The robot's battery slides in from the rear and needs a tray that guides it and stops it at the front. The pack is 290 mm long, 180 wide and 178 high, weighs 19 kg, and has a 6 mm chamfer round its nose. It slides on a 3 mm plastic mat that lies on your tray. Rubber buffers behind the pack press it forward.

Take the pack's middle as datum. The tray rests on two bars, 25 mm wide, that run across the hull 70 mm behind and 130 mm ahead of it. Each has M5 threads 61 mm to the right and 59 mm to the left. You have 171 mm to the rear frame, 109 mm to the fuse box on the right and 116 mm to the hull's wall on the left.

Whoever changes the pack can't see the tray's mouth well, and may rest the whole weight on its rear end. Damp and ammonia get in. 120 a year.

This is one piece of 2 mm steel, laser-cut, with five lips folded up and powder-coated all over. The worst moment comes when the pack first rests on the rear end, 86.5 mm behind the bar. Without counting the lips, 186 N x 86.5 / (174 x 2² / 6) gives 139 MPa, under the steel's 235.

The side lips stand 91 mm from the centreline, which leaves the pack 1 mm a side. At the mouth, two separate lips flare out by 14 degrees over 33 mm and open it by 8 mm more on each side, so the nose finds its way in. An 8 mm gap parts them from the straight lips, so each can be folded on its own line. The front lip, 150 mm long and 25 high, takes the pack's nose. Four 5.5 mm holes match the bars.

The part in CadQuery (millimetres):

```python
"""Battery tray."""

import math
import cadquery as cq

CLEAR = {3: 3.4, 4: 4.5, 5: 5.5, 6: 6.6, 8: 9, 12: 12.5}
CARCASS = 8
RIB_H = 5
ROLLER_R = 42
ROAD_Z = ROLLER_R + CARCASS + RIB_H
ROAD = [(-190, ROAD_Z), (10, ROAD_Z)]
BATTERY_SIZE = (290, 180, 178)
BATTERY_AT = (-120, 41)
TRAY_T = 2
BATTERY_PLAY = 1
TRAY_LIP, TRAY_TAIL, TRAY_STOP, TRAY_FLARE, FLARE_ANGLE, FLARE_RELIEF = 20, 24, (150, 25), 33, 14, 8
TRAY_SCREWS = [(x, y) for x, _ in ROAD for y in (-20, 100)]
RIGHT, LEFT = -1, 1
SIDES = (RIGHT, LEFT)


def flange(length, height, t, foot):
    """A leg folded up along x, its inner face on y = 0 and its foot toward -y."""
    return (
        cq.Workplane("YZ")
        .moveTo(-foot, 0)
        .lineTo(-t, 0)
        .tangentArcPoint((2 * t, 2 * t))
        .lineTo(t, height)
        .lineTo(0, height)
        .lineTo(0, 2 * t)
        .tangentArcPoint((-t, -t))
        .lineTo(-foot, t)
        .close()
        .extrude(length / 2, both=True)
    )


nose, half, a = BATTERY_SIZE[0] / 2, BATTERY_SIZE[1] / 2 + BATTERY_PLAY, math.radians(FLARE_ANGLE)
rear, front, throat = -nose - TRAY_TAIL, nose - 2 * TRAY_T, 13 - nose

tray = (
    cq.Workplane("XY")
    .box(front - rear, 2 * (half - 2 * TRAY_T), TRAY_T, centered=(False, True, False))
    .translate((rear, 0, 0))
)
tray = tray.union(
    flange(*TRAY_STOP, TRAY_T, 10).rotate((0, 0, 0), (0, 0, 1), -90).translate((nose, 0, 0))
)
for s in SIDES:
    tray = tray.union(
        flange(front - throat - FLARE_RELIEF, TRAY_LIP, TRAY_T, 10)
        .rotate((0, 0, 0), (0, 0, 1), 90 - 90 * s)
        .translate(((throat + FLARE_RELIEF + front) / 2, s * half, 0))
    )
    tray = tray.union(
        flange(TRAY_FLARE, TRAY_LIP, TRAY_T, 16)
        .rotate((0, 0, 0), (0, 0, 1), 90 - s * (90 + FLARE_ANGLE))
        .translate((throat - TRAY_FLARE / 2 * math.cos(a), s * (half + TRAY_FLARE / 2 * math.sin(a)), 0))
    )
tray = tray.cut(
    cq.Workplane("XY")
    .pushPoints([(x - BATTERY_AT[0], y - BATTERY_AT[1]) for x, y in TRAY_SCREWS])
    .circle(CLEAR[5] / 2)
    .extrude(TRAY_T)
)

result = tray
```
